- Holds three planet gears of a winch's reduction gear and turns the next shaft; one design serves the first and second stages.
- Datum: the gear axis.
- Planets: three, evenly spaced, on a 20.625 mm orbit, 5 mm wide, running 0.2 mm from this part.
- Their pins stand out from one side only and have 6.04 mm ends.
- Output hub: 12 teeth, module 1.25, 25° pressure angle, turned down to 16.2 mm across the tips.
- Ring gear around it: 65 mm across the tooth tips.
- Axial room: 3.4 mm between the planets of neighbouring stages.
- Worst torque: 34 N m.
- Runs in grease.
- Two per winch, so 40,000 a year.

With 3.4 mm between the stages, the carrier can only be a flat plate, and I make it 3 mm. The pins have no second cheek, so the plate must hold them against tilting. Each planet pushes with 34 / (3 × 0.0206) = 550 N, centred 2.7 mm from the plate's face. That calls for a strong steel, 42CrMo4.

Stamping gives the disc at this volume. The three 6 mm holes are then reamed, so that the pins press in with 0.04 mm, and the toothed hole is broached. Its 12 teeth bear on the hub with about 90 MPa if all of them share. The hole is 0.2 mm wider than the hub's tips, which lets the carrier float and the planets share the load.

At 63 mm across, the disc turns 1 mm inside the ring's teeth, and nearly 8 mm of metal remains outside each pin.

The part in CadQuery (millimetres):

```python
"""Carrier."""

import math
import cadquery as cq

MODULE = 1.25
PRESSURE = 25
BACKLASH = 0.08
SUN = 12
PLANET = 21
ORBIT = MODULE * (SUN + PLANET) / 2
PLANET_ANGLES = (0, 120, 240)
THIN = 3
CARRIER_D = 63
THIN_STUB = 6
STUB_TIP = 0.6


def polar(r, angle):
    return r * math.cos(math.radians(angle)), r * math.sin(math.radians(angle))


def teeth(count, addendum=MODULE, dedendum=1.25 * MODULE, backlash=BACKLASH):
    """An involute outline with a tooth on +x."""
    pitch = MODULE * count / 2
    base, tip, root = pitch * math.cos(math.radians(PRESSURE)), pitch + addendum, pitch - dedendum
    involute = lambda r: math.sqrt(max(r * r / base ** 2 - 1, 0)) - math.acos(min(base / r, 1))
    half = lambda r: math.degrees((math.pi * MODULE / 2 - backlash) / (2 * pitch) + involute(pitch) - involute(r))
    radii = [root + (tip - root) * k / 5 for k in range(6)]
    outline = cq.Workplane("XY")
    for k in range(count):
        at, step = 360 * k / count, 360 / count
        rise = [polar(r, at - half(r)) for r in radii]
        fall = [polar(r, at + half(r)) for r in reversed(radii)]
        outline = (
            outline.spline(rise)
            .threePointArc(polar(tip, at), fall[0])
            .spline(fall)
            .threePointArc(polar(root, at + step / 2), polar(root, at + step - half(root)))
        )
    return outline.wire()


def spline_hole(count):
    return teeth(count, STUB_TIP + 0.1, 0.8 * MODULE, -BACKLASH / 2)


thickness = THIN
stub = THIN_STUB
spline = SUN

plate = (
    cq.Workplane("XY")
    .circle(CARRIER_D / 2)
    .polarArray(ORBIT, 0, 360, len(PLANET_ANGLES))
    .circle(stub / 2)
    .extrude(thickness)
    .cut(spline_hole(spline).extrude(thickness))
)

result = plate
```
